We need 120 end plates a year for the motor cage of an electric actuator. The plate passes the actuator's whole force from a steel fork on one side to four cage posts on the other: 15 kN in use, and 73 kN of push or 53 kN of pull at a runaway stop. From the actuator's axis, the fork's base measures 124 x 64 mm, with a pilot 50 mm across and 3 mm high and four M10 threads at 46 by 18 mm. The posts stand on the diagonals; each takes an M12 bolt at 101 mm radius and a 6 mm dowel 13.5 mm beside it, counterclockwise as seen from the fork, standing out 7 mm. Their side faces lie 91 mm from the axis and carry 2 mm sheet covers. The motor's encoder ends only 6 mm from the posts' end faces. The hall is dry.

The force enters near the middle and leaves at the corners, so this is a plate in bending. I mill it 22 mm thick from 6061-T6. With half the load at the fork's edge, 32 mm out, and the posts at about 70 mm, 73 kN gives 36.5 x 38 = 1,390 N m across 186 mm of width, or about 92 MPa, and 122 MPa where the screws' seats and holes and the pilot's recess thin it. In use that is about 25 MPa.

It is 186 mm square, so the covers lie flush with it, and its corners are cut by 26 mm. The fork's screws go in from the motor's side, where there are only 6 mm. I sink their seats by 12 mm, which just hides a 10 mm head on its 2 mm washer.

The post bolts sit in open notches, 25 mm wide for their washers and 8 mm deep. The dowel holes are reamed to 6.02 mm, a sliding fit, so that the plate goes onto all four posts at once. In a dry hall it can stay bare.

CAD program (CadQuery, mm):

```python
"""Rear plate. Its z points toward the fork, and z = 0 is the face on the posts."""

import math
import cadquery as cq

CLEAR = {3: 3.4, 4: 4.5, 6: 6.6, 8: 9, 10: 11, 12: 13.5}  # ISO 273 medium
WASHER_SEAT = {8: 17.5, 10: 21.5}
FORK_PILOT_D = 50
FORK_PILOT_L = 3
FORK_BOLTS = [(x, y) for x in (-46, 46) for y in (-18, 18)]
CAGE_W = 186
CAGE_CUT = 26
END_T = 22
CORNERS = (45, 135, 225, 315)
POST_BOLT_R, NOTCH_W, NOTCH_DEEP = 101, 25, 8
POST_DOWEL_Y = 13.5
POST_DOWEL_FREE = 6.02
POST_DOWEL_MOUTH = 7
POST_DOWEL_ROOM = 8


def circle_of(radius, angles):
    return [(radius * math.cos(math.radians(a)), radius * math.sin(math.radians(a))) for a in angles]


def octagon(width, cut):
    a, b = width / 2, width / 2 - cut
    return [(a, -b), (a, b), (b, a), (-b, a), (-a, b), (-a, -b), (-b, -a), (b, -a)]


POST_BOLTS = circle_of(POST_BOLT_R, CORNERS)
POST_DOWEL_TURN = math.degrees(math.atan2(POST_DOWEL_Y, POST_BOLT_R))
PLATE_POST_DOWELS = circle_of(math.hypot(POST_BOLT_R, POST_DOWEL_Y), [a + POST_DOWEL_TURN for a in CORNERS])
FORK_BOLT_SINK = 12


def end_plate():
    """Square with cut corners; the post bolts and their washers sit in notches of its upper face, and the posts' dowels in its lower."""
    return (
        cq.Workplane("XY")
        .polyline(octagon(CAGE_W, CAGE_CUT))
        .close()
        .extrude(END_T)
        .faces(">Z")
        .workplane(origin=(0, 0, END_T))
        .polarArray(POST_BOLT_R + NOTCH_W / 2, CORNERS[0], 360, 4)
        .slot2D(2 * NOTCH_W, NOTCH_W)
        .cutBlind(-NOTCH_DEEP)
        .pushPoints(POST_BOLTS)
        .hole(CLEAR[12])
        .faces("<Z")
        .workplane(origin=(0, 0, 0))
        .pushPoints([(x, -y) for x, y in PLATE_POST_DOWELS])  # y is reversed seen from below
        .cskHole(POST_DOWEL_FREE, POST_DOWEL_MOUTH, 90, POST_DOWEL_ROOM)
    )


result = (
    end_plate()
    .faces(">Z")
    .workplane(origin=(0, 0, END_T))
    .hole(FORK_PILOT_D, FORK_PILOT_L + 0.5)
    .faces("<Z")
    .workplane(origin=(0, 0, 0))
    .pushPoints(FORK_BOLTS)
    .cboreHole(CLEAR[10], WASHER_SEAT[10], FORK_BOLT_SINK)
)
```
